This griddle front carries the controls and comes off for service. Take x from the middle, y rearward, z up from the bench. It fits between posts 760 apart, fronts at y -375. M5 screws hold it to a return at z 260 (x ±300, y -362) and a face at y -332 (x ±300, z 15). A stop backs it at y -347. Two 25 mm wide supports at x ±366.5, tops at z 29.5, reach forward to y -368. A painted panel covers z 66 to 240 and locates a thermostat (x 0, z 125, with M4 screws at x ±14) and, at z 150, 12 mm lamps (x ±60) and a 22 mm switch (x 158). Its M5 studs pass through at x ±350, z 90 and 215, and at x -50 and 230, z 77 and 203; the last four also hold a wiring box. Inside that box the front needs a welded M5 earth stud on its back, at x 105, z 112. Cooling air needs 50 cm², sheltered from splash. Yearly quantity is 300.

I fold it from one 1.5 mm sheet of 304, 758 wide, with five bends. The top flange meets the return, and the panel behind the controls has its back at y -347, on the stop.

Below the panel the sheet steps forward to y -375, flush with the posts, and turns back at z 30 as a hollow ledge. Its underside holds the air inlet: 44 slots of 24 x 6 mm, about 60 cm², facing down where splash can't fall in. A foot then drops to the lower screws.

The foot is notched 26 mm in from each end. The supports pass through there and carry the ledge, 0.5 mm below it, once the screws are out.

The painted panel locates the lamps and switch, so their holes here are 0.5 mm wider. The M5 screws get 6.5 mm holes, because five bends add up; the studs get 8 mm. The ledge is closed last on the brake. The earth stud is welded on after that, and isn't drawn here.

The part in CadQuery (millimetres):

```python
"""Control cover."""

import cadquery as cq

W = 850
H = 315
T = 1.5
PLAY, GAP = 0.5, 1  # between fixed pieces; round those that are taken out
FRONT = -375
POST_W = 45
SKIRT = 55
POST_X = W / 2 - POST_W
EAVE = H - SKIRT
BAY = 2 * (POST_X - GAP)  # width of what fits between the posts
VENT, VENT_PITCH, VENTS = 6, 15, 44  # air goes in under the ledge and out at the rear
STUD_HOLE, M5_HOLE = 8, 6.5  # wide, to take up what bends and welds stray
M4_HOLE = 4.5
FLANGE_HOLE = 13
FASCIA_Y = -350
LEDGE_LOW, LEDGE_HIGH = 30, 56
COVER_Y, PANEL_BACK = FASCIA_Y + T, FASCIA_Y + 2 * T
SILL_Y, SILL_SCREW_Z, COVER_SCREW_Y, COVER_SCREW_XS = -332, 15, -362, (-300, 300)
RUNNER_W = 25
KNOB_Z, LAMP_X, LAMP_Z, SWITCH_X = 125, 60, 150, 158
STAT_SPAN = 28
SWITCH_HOLE = 22.3
LAMP_HOLE = 12.2
BOX_X = 90
BOX_Z = 140
BOX_H = 100
BOX_STUDS = [(BOX_X + i * 140, BOX_Z + j * (BOX_H / 2 + FLANGE_HOLE)) for i in (-1, 1) for j in (-1, 1)]
FASCIA_STUDS = [(x, z) for x in (-350, 350) for z in (90, 215)]

foot = SILL_Y - T

# The two faces of the folded sheet, in y and z
face = [(FRONT, EAVE - T), (COVER_Y, EAVE - T), (COVER_Y, LEDGE_HIGH), (FRONT, LEDGE_HIGH),
        (FRONT, LEDGE_LOW), (foot, LEDGE_LOW), (foot, 2 * T)]
back = [(FRONT, EAVE), (PANEL_BACK, EAVE), (PANEL_BACK, LEDGE_HIGH - T), (FRONT + T, LEDGE_HIGH - T),
        (FRONT + T, LEDGE_LOW + T), (SILL_Y, LEDGE_LOW + T), (SILL_Y, 2 * T)]
cover = cq.Workplane("YZ", origin=(-BAY / 2, 0, 0)).polyline(face + back[::-1]).close().extrude(BAY)

# Bends: inside radius T, outside radius 2 * T
inside = [face[1], face[2], back[3], back[4], face[5]]
outside = [back[1], back[2], face[3], face[4], back[5]]
for radius, corners in ((T, inside), (2 * T, outside)):
    edges = [cover.edges(cq.selectors.NearestToPointSelector((0, y, z))).val() for y, z in corners]
    cover = cover.newObject(edges).fillet(radius)

# The holes that fascia and cover share; the fascia's locate lamps and switch, the cover's are wider
cover = (
    cover.copyWorkplane(cq.Workplane("XZ", origin=(0, PANEL_BACK, 0)))
    .pushPoints([(0, KNOB_Z)]).circle(5).cutBlind(T)
    .pushPoints([(-STAT_SPAN / 2, KNOB_Z), (STAT_SPAN / 2, KNOB_Z)]).circle(M4_HOLE / 2).cutBlind(T)
    .pushPoints([(-LAMP_X, LAMP_Z), (LAMP_X, LAMP_Z)]).circle((LAMP_HOLE + PLAY) / 2).cutBlind(T)
    .pushPoints([(SWITCH_X, LAMP_Z)]).circle((SWITCH_HOLE + PLAY) / 2).cutBlind(T)
    .pushPoints([(SWITCH_X, LAMP_Z)])
    .rect(3.2 + PLAY, 13 + PLAY, centered=(True, False)).cutBlind(T)  # the operator's key
    .pushPoints(BOX_STUDS + FASCIA_STUDS).circle(STUD_HOLE / 2).cutBlind(T)
)

# Vents
cover = (
    cover.copyWorkplane(cq.Workplane("XY", origin=(0, (FRONT + foot) / 2, LEDGE_LOW)))
    .rarray(VENT_PITCH, 1, VENTS, 1).slot2D(24, VENT, 90).cutBlind(T)
)

cover = (
    cover.copyWorkplane(cq.Workplane("XY", origin=(0, foot - 2 * T, 0)))
    .rarray(BAY, 1, 2, 1)
    .rect(2 * (RUNNER_W + GAP), 4 * T, centered=(True, False)).cutBlind(LEDGE_LOW + T)  # for the runners
)

# Screw holes
cover = (
    cover.copyWorkplane(cq.Workplane("XY", origin=(0, 0, EAVE)))
    .pushPoints([(x, COVER_SCREW_Y) for x in COVER_SCREW_XS]).circle(M5_HOLE / 2).cutBlind(-T)
    .copyWorkplane(cq.Workplane("XZ", origin=(0, SILL_Y, 0)))
    .pushPoints([(x, SILL_SCREW_Z) for x in COVER_SCREW_XS]).circle(M5_HOLE / 2).cutBlind(T)
)

result = cover
```
